- Job: to seal the vacuum channels between two flat aluminium plates in a palletiser's suction head.
- Datum: the head's centre. The upper plate has channels 12 mm wide: one along x from -180 to 180 mm, and four across it at x ±90 and ±180, each reaching y ±45.
- Round the channels lies a seat of the same shape, 26 mm wide and 1.6 mm deep.
- The lower plate carries eight suction cups, at x ±90 and ±180, y ±45. Each must be open to the channels. The supply enters from above, at the centre.
- The plates are screwed together until they touch.
- Vacuum: 0.7 bar below the air outside. Dry, dusty hall, 5 to 40 °C.
- 60 a year.

The plates close metal to metal, so the seat's depth fixes the squeeze. Sheet of 2 mm in a 1.6 mm seat is pressed by a fifth, whatever the screws' torque. NBR sheet comes in that thickness and suits dry air at hall temperature.

One comb-shaped piece follows all the channels. Eight loose rings would seal the cups but not the channels between them. The comb is 25 mm wide in a 26 mm seat, so the rubber can spread outward a little, and into the channel. Beside each 12 mm channel it keeps a sealing land of 6.5 mm.

The gasket also forms the floor of the channels. It is therefore whole everywhere except for eight 12 mm holes, one over each cup. There is no hole at the centre, where the supply comes from above.

It is laser-cut, so 60 a year need no cutting die.

The model, in CadQuery:

```python
"""Head gasket."""

import cadquery as cq

CUP_X = (-180, -90, 90, 180)
CUP_Y = 45
CHANNEL_W = 12
GASKET_W = 25
GASKET_T = 2

CUPS = [(x, s * CUP_Y) for x in CUP_X for s in (-1, 1)]


def channel_section(width):
    """The comb that joins the middle of the head to every cup"""
    return (
        cq.Sketch()
        .rect(2 * CUP_X[-1], width)
        .push([(x, 0) for x in CUP_X])
        .slot(2 * CUP_Y, width, angle=90)
        .reset()
        .clean()
    )


gasket = (
    cq.Workplane("XY")
    .placeSketch(channel_section(GASKET_W))
    .extrude(GASKET_T)
    .faces(">Z")
    .workplane(origin=(0, 0, 0))
    .pushPoints(CUPS)
    .hole(CHANNEL_W)
)

result = gasket
```
